- Job: passes the levelling motion from one rod to the next, so that a robot's tool hangs level.
- Datum: the elbow axis and the bracket's inner face, z = 0. X is level and forward, Y is up.
- It swings on a 60 mm shaft on two taper bearings with seals, 95 outside. Sleeves on the shaft hold the bearings' inner rings at z = -11 and -69; each seal, 10 wide, runs on a sleeve. A nut stands at z = -83.
- Both rods run in the plane z = 30. Their 40 mm pins stand at (-249, 149) and (360, 390), with 52 mm spacers on the bracket's face, and are held by M16 screws.
- No tool reaches the head of the first pin once its rod is on.
- Rod forces, acceleration included: 15 kN at the first pin, 9 kN at the second.
- More than 130 mm from the axis, a cylinder passes at z = -78.
- Yearly need: 400.

Three bosses in a triangle, loaded both ways, make a compact casting. Ductile iron keeps the plate thin enough to pass the cylinder.

The plate is 28 mm thick, from z = -8 to -36. The 15 kN rod pulls 52 mm off its middle, which bends the limb towards that pin with 780 N m. Across some 125 mm of width that is about 50 MPa. The middle of the triangle does little, so a window is cast there.

The hub is 80 mm long, which leaves 11 mm outside each inner ring for the seal. Its bearing seats are bored from both faces. The pin bosses are 72 mm across and reach to z = -55. Each has a 40 mm seat 25 mm deep, which holds the pin against tilting.

At the first pin the boss is drilled through, with a milled screw seat behind, since the screw can only come from there. The second has an M16 thread.

The model, in FreeCAD:

```python
"""Elbow bracket."""

import math
import FreeCAD as App
import Part
from FreeCAD import Vector

LUG, LUG_ANGLE = 290, 149  # lower levelling loop
HORN = (360, 390)  # upper levelling loop
DRAFT = 1.5
STOCK = 3
LEAD_IN = 1
RING_GRIP = 0.04
TOOLING_D = 7  # holes by which large pieces are screwed down for milling
PITCH = {3: 0.5, 4: 0.7, 5: 0.8, 6: 1, 8: 1.25, 10: 1.5, 12: 1.75, 16: 2, 20: 2.5, 24: 3, 60: 2}
CLEAR = {3: 3.4, 4: 4.5, 5: 5.5, 6: 6.6, 8: 9, 10: 11, 12: 13.5, 16: 17.5, 20: 22}
UP = Vector(0, 0, 1)
TAPER = (60, 95, 23)
SEAT_DEPTH = 34
PIVOT_CORE = 76
PIVOT_LAND = 82
EYE_HALF = 50
BRACKET_HUB = 80
BRACKET_PLATE = (8, 36)
SPHERICAL = (40, 80, 28)  # sealed spherical roller bearing in each rod's end; its bore is the pin's diameter
PIN_SEAT = 25
PIN_BOSS = 53


def polar(r, angle):
    return Vector(r * math.cos(math.radians(angle)), r * math.sin(math.radians(angle)), 0)


def hull(circles, z):
    """The outline that a string takes round circles (x, y, radius), given anticlockwise."""
    following = circles[1:] + circles[:1]
    normals = []
    for a, b in zip(circles, following):
        gap = Vector(b[0] - a[0], b[1] - a[1], 0)
        normals.append(math.degrees(math.atan2(gap.y, gap.x) - math.acos((a[2] - b[2]) / gap.Length)))
    edges = []
    for k, (a, b) in enumerate(zip(circles, following)):
        sweep = (normals[k] - normals[k - 1]) % 360
        arc = [Vector(a[0], a[1], z) + polar(a[2], normals[k - 1] + sweep * t) for t in (0, 0.5, 1)]
        edges.append(Part.Arc(*arc).toShape())
        line = [Vector(c[0], c[1], z) + polar(c[2], normals[k]) for c in (a, b)]
        edges.append(Part.LineSegment(*line).toShape())
    return Part.Wire(edges)


def drafted(circles, z0, z1, taper):
    """A hull raised from z0 to z1, narrowing by the taper."""
    inset = abs(z1 - z0) * math.tan(math.radians(taper))
    end = [(x, y, r - inset) for x, y, r in circles]
    return Part.makeLoft([hull(circles, z0), hull(end, z1)], True, True)


def round_ends(shape, z0, z1, edge):
    """Rounds the edges that lie at z0 and z1."""
    ends = [e for e in shape.Edges if min(abs(e.CenterOfMass.z - z0), abs(e.CenterOfMass.z - z1)) < 0.01]
    return shape.makeFillet(edge, ends)


def slab(circles, z0, z1, parting, edge):
    """A hull raised from z0 to z1, with draft from the parting and rounded edges."""
    lower = drafted(circles, parting, z0, DRAFT)
    upper = drafted(circles, parting, z1, DRAFT)
    return round_ends(lower.fuse(upper).removeSplitter(), z0, z1, edge)


def boss(d, z0, z1, parting=0, edge=4):
    """A round cast boss along Z, d across at the parting."""
    r0, r1 = (d / 2 - abs(z - parting) * math.tan(math.radians(DRAFT)) for z in (z0, z1))
    lower = Part.makeCone(r0, d / 2, parting - z0, Vector(0, 0, z0))
    upper = Part.makeCone(d / 2, r1, z1 - parting, Vector(0, 0, parting))
    return round_ends(lower.fuse(upper).removeSplitter(), z0, z1, edge)


# Round machining at a spot of a face that looks toward out


def face(spot, out, d, depth):
    """Clears what stands over the spot."""
    return Part.makeCylinder(d / 2, depth, spot, out)


def bore(spot, out, d, depth):
    """A seat with a lead-in."""
    lead_in = Part.makeCone(d / 2 + LEAD_IN, d / 2, LEAD_IN, spot, out * -1)
    return lead_in.fuse(Part.makeCylinder(d / 2, depth - LEAD_IN, spot - out * LEAD_IN, out * -1))


def drill(spot, out, d, depth):
    return Part.makeCylinder(d / 2, depth + 1, spot + out, out * -1)


def tap(spot, out, d, depth):
    core = drill(spot, out, d - PITCH[d], depth + 3 * PITCH[d])
    return drill(spot, out, d, depth).fuse(core)


def pivot_eye(x, half, middle=0, first=1):
    """Seats for two taper roller bearings and their seals, one from each face. The land between is bored with the first seat, and the second is set from it."""
    cuts = {}
    for name, s in (("near", 1), ("far", -1)):
        spot = Vector(x, 0, middle + s * half)
        cuts[f"{name} eye face"] = face(spot, UP * s, 2 * EYE_HALF + 44, STOCK + 1)
        cuts[f"{name} bearing seat"] = bore(spot, UP * s, TAPER[1] - RING_GRIP, SEAT_DEPTH)
    land = Vector(x, 0, middle + first * (half - SEAT_DEPTH))
    cuts["land"] = bore(land, UP * first, PIVOT_LAND, 2 * (half - SEAT_DEPTH) + 1)
    return cuts


def pin_seat(name, spot, out, from_behind=False):
    """A seat for a rod's pin. Where no driver reaches the pin's head, the screw comes from behind."""
    seat, behind = spot - out * PIN_SEAT, spot - out * PIN_BOSS
    cuts = {f"{name} face": face(spot, out, 80, STOCK + 1), f"{name} seat": bore(spot, out, SPHERICAL[0], PIN_SEAT)}
    if from_behind:
        cuts[f"{name} hole"] = drill(seat, out, CLEAR[16], PIN_BOSS - PIN_SEAT + 9)
        cuts[f"{name} screw seat"] = face(behind, out * -1, 28, 5)
    else:
        cuts[f"{name} thread"] = tap(seat, out, 16, 34)
    return cuts


BRACKET_PINS = [polar(LUG, LUG_ANGLE), Vector(HORN[0], HORN[1], 0)]
BRACKET_PARTING = -sum(BRACKET_PLATE) / 2
BRACKET_CUTS = {
    **pivot_eye(0, BRACKET_HUB / 2, -BRACKET_HUB / 2),
    **pin_seat("heel", BRACKET_PINS[0], UP, True),
    **pin_seat("tip", BRACKET_PINS[1], UP),
    "tooling": Part.makeCompound([drill(Vector(x, y, 0), UP, TOOLING_D, BRACKET_PLATE[1] + 4)
                                  for x, y in [(-150, 100), (-120, 195), (240, 335), (185, 175)]]),
}


def bracket_outside():
    heel, tip = BRACKET_PINS
    plate = slab([(0, 0, 66), (tip.x, tip.y, 46), (heel.x, heel.y, 46)], -BRACKET_PLATE[1], -BRACKET_PLATE[0], BRACKET_PARTING, 6)
    window = [(-5, 120, 22), (170, 255, 16), (-85, 152, 16)]
    for z in (0, -BRACKET_HUB / 2):
        plate = plate.cut(drafted(window, BRACKET_PARTING, z, -3))
    bosses = [boss(140, -BRACKET_HUB - STOCK, STOCK, BRACKET_PARTING, 2)]
    bosses += [boss(72, -55, STOCK, BRACKET_PARTING, 2).translated(p) for p in BRACKET_PINS]
    return plate.multiFuse(bosses).removeSplitter()


def bracket_room():
    return boss(PIVOT_CORE, -BRACKET_HUB - 30, 30, BRACKET_PARTING)


part = bracket_outside().cut(bracket_room())
for tool in BRACKET_CUTS.values():
    part = part.cut(tool)

result = part.removeSplitter()
Part.show(result)
```
